Each of a robot arm's two links has a pair of 1.52 mm side plates, 30 mm high and 40 mm apart inside, that need tying together above and below. From the link's first joint axis, M3 screws enter through both plates at 50 and 85 mm, 8.7 mm above and below the middle. A servo fills the space between the plates from 95 to 135 mm and is 20.1 mm high. Leads up to 1.8 mm thick run along it, and a plug can stand up from it at 123 mm, 14.5 mm to either side of the centre. With the fingertips held, the arm's base drive pushes sideways with 5 N. One shape should serve all positions. Classroom use; 2,400 a year.

Left alone, the two thin plates would each bend on their own 1.52 mm under the sideways push. A channel screwed between them makes a box of the link. It is laser-cut and folded from 1.52 mm 5052-H32.

The channel is 40 mm wide outside, and its 12.5 mm flanges run from 42 to 91 mm, ending short of the servo. Beyond that only the flat top continues, to 139 mm. It lies flush with the plates' edges and leaves 15 − 1.52 − 10.05 = 3.4 mm over the servo for the leads.

At the plug's place the top is notched to 18 mm wide between 115 and 131 mm. Both sides are notched, so the same piece fits above or below on either link.

Clinch nuts sit in the flanges, because nobody can reach inside a closed link. Their 4.2 mm holes come within about 1.2 mm of the bend and would be pulled oval, so they are drilled after folding.

The part in build123d (millimetres):

```python
"""Arm cover. Closes a link above or below, and ties its two plates."""

import math
from build123d import *

THIN = 1.52
CLINCH_HOLE = 4.2
CASE_H = 40
SOCKET_X = 2
CASE = CASE_H / 2
LINK = 125
LINK_W = 30
COVER_X, COVER_FLANGE_X, COVER_FLANGE = (42, 139), 91, 12.5
COVER_SCREWS, COVER_SCREW_Z = (50, 85), 8.7


def outline(points):
    """A face through corners (x, y) or (x, y, radius)."""
    corners = []
    for k, p in enumerate(points):
        here = Vector(p[:2])
        back, on = ((Vector(q[:2]) - here).normalized() for q in (points[k - 1], points[(k + 1) % len(points)]))
        r, half = p[2] if len(p) > 2 else 0, math.radians(back.get_angle(on)) / 2
        corners.append((here + back * r / math.tan(half), here + (back + on).normalized() * (r / math.sin(half) - r), here + on * r / math.tan(half), r))
    edges = []
    for (start, middle, end, r), following in zip(corners, corners[1:] + corners[:1]):
        if r:
            edges.append(Edge.make_three_point_arc(start, middle, end))
        if (following[0] - end).length > 1e-6:
            edges.append(Edge.make_line(end, following[0]))
    face = Face(Wire(edges))
    return face if face.normal_at().Z > 0 else -face


def folded(points, t, r=None):
    """The section of a folded strip: one of its faces runs through the points, and the metal lies to their left."""
    r, run = r or t, [Vector(p) for p in points]
    left = [Vector(a.Y - b.Y, b.X - a.X).normalized() for a, b in zip(run, run[1:])]
    near, far = [], []
    for p, before, after in zip(run, left[:1] + left, left + left[-1:]):
        turn, q = before.cross(after).Z, p + (before + after) * t / (1 + before.dot(after))
        radii = (0, 0) if abs(turn) < 1e-9 else (r + t, r) if turn > 0 else (r, r + t)
        near.append((p.X, p.Y, radii[0]))
        far.append((q.X, q.Y, radii[1]))
    return outline(near + far[::-1])


def both_sides(half):
    """The corners of a symmetric outline, from those with x > 0."""
    return [*half, *((-p[0], *p[1:]) for p in reversed(half))]


top, flat = LINK_W / 2, CASE - 2 * THIN
with BuildPart() as cover:
    section = folded([(CASE, top - COVER_FLANGE), (CASE, top), (-CASE, top), (-CASE, top - COVER_FLANGE)], THIN)
    extrude(Plane.YZ.offset(COVER_X[0]) * section, COVER_FLANGE_X - COVER_X[0])
    fillet(cover.edges().filter_by(Axis.Y).group_by(Axis.Z)[0], 2)
    edge, plug = CASE - 0.5, LINK - SOCKET_X
    half = [(flat - 1, COVER_FLANGE_X), (flat - 1, COVER_FLANGE_X + 2, 0.8), (edge, COVER_FLANGE_X + 2, 1), (edge, plug - 8, 1), (9, plug - 8, 2), (9, plug + 8, 2), (edge, plug + 8, 1), (edge, COVER_X[1], 2)]
    extrude(Plane.XY.offset(top) * outline([(p[1], p[0], *p[2:]) for p in both_sides(half)]), -THIN)
    with BuildSketch(Plane.XY.offset(top)):
        with Locations((80, 0)):
            SlotOverall(36, 5.4)
        with Locations((54, 0), (LINK + 8, 0)):
            Circle(1.6)
    extrude(amount=-THIN, mode=Mode.SUBTRACT)
    with BuildSketch(Plane.XZ), Locations(*((x, COVER_SCREW_Z) for x in COVER_SCREWS)):
        Circle(CLINCH_HOLE / 2)
    extrude(amount=CASE, both=True, mode=Mode.SUBTRACT)

result = cover.part
```
